A vacuum oven's door has a tempered glass pane held in a metal pocket. One of these seals lies behind the pane, where it holds the vacuum; a second lies in front as a cushion.

- Pocket: 234 mm square, 10 mm corner radius, 16.8 mm deep once the flat retaining plate is screwed down.
- Pane: 230 mm square, 12 mm thick, 8 mm corner radius. It must stay central and touch no metal.
- Keep the view clear, 198 mm square on the same centre.
- The atmosphere presses the pane inward with 5 kN.
- Screwing down the plate by hand must be enough to seal; aim for 15 to 30% squeeze.
- Glass temperature up to about 135 °C, the metal up to 200 °C.
- One shape has to serve both places. We need 800 a year.

With 16.8 mm of pocket and 12 mm of glass, each seal has 2.4 mm to work in. I make it 3 mm thick at the sealing line, which gives 0.6 mm or 20% squeeze.

Only a bead 4 mm wide is that thick. It runs on a 222 mm square and stands 1 mm above a 2 mm foot, so hand-tightened screws need to squeeze only this narrow strip. Under vacuum it carries 5,000 / (4 x 222 x 4) = 1.4 MPa. If it sinks flush, the foot takes over with 16 mm of width under the glass.

A lip 2 mm thick rises round the pane's edge, centres it and keeps it off the metal. Each lip is 8 mm high. Two facing lips make 16 mm in the 16.8 mm pocket, so they never meet and hold the plate up.

The foot ends at the 198 mm opening. Soft silicone, 40 Shore A and post-cured, is compression moulded as a closed frame, with no joint to leak.

The model, in OpenSCAD:

```openscad
// Window seal. One seals behind the glass, one cushions it in front; narrow beads press on it, and the lips centre it.

$fn = 96;
eps = 0.01;

GLASS = 230;
GLASS_R = 8;
APERTURE = 198;
POCKET_R = 10;
SEAL_T = 3;
SEAL_H = 8;
SEAL_WEB = 2;
SEAL_BEAD = GLASS - 4;
SEAL_BEAD_W = 4;
SEAT = GLASS + 4;

module rounded_square(size, r, z0, z1) {
    translate([0, 0, z0])
        linear_extrude(height = z1 - z0)
            offset(r = r)
                square(size - 2 * r, center = true);
}

module web_and_lips() {
    difference() {
        rounded_square(SEAT, POCKET_R, 0, SEAL_H);
        rounded_square(GLASS, GLASS_R, SEAL_WEB, SEAL_H + eps);
        rounded_square(APERTURE, POCKET_R, -eps, SEAL_WEB + eps);
    }
}

module bead() {
    difference() {
        rounded_square(SEAL_BEAD, POCKET_R, SEAL_WEB - eps, SEAL_T);
        rounded_square(SEAL_BEAD - 2 * SEAL_BEAD_W, POCKET_R - SEAL_BEAD_W,
                       SEAL_WEB - 2 * eps, SEAL_T + eps);
    }
}

union() {
    web_and_lips();
    bead();
}
```
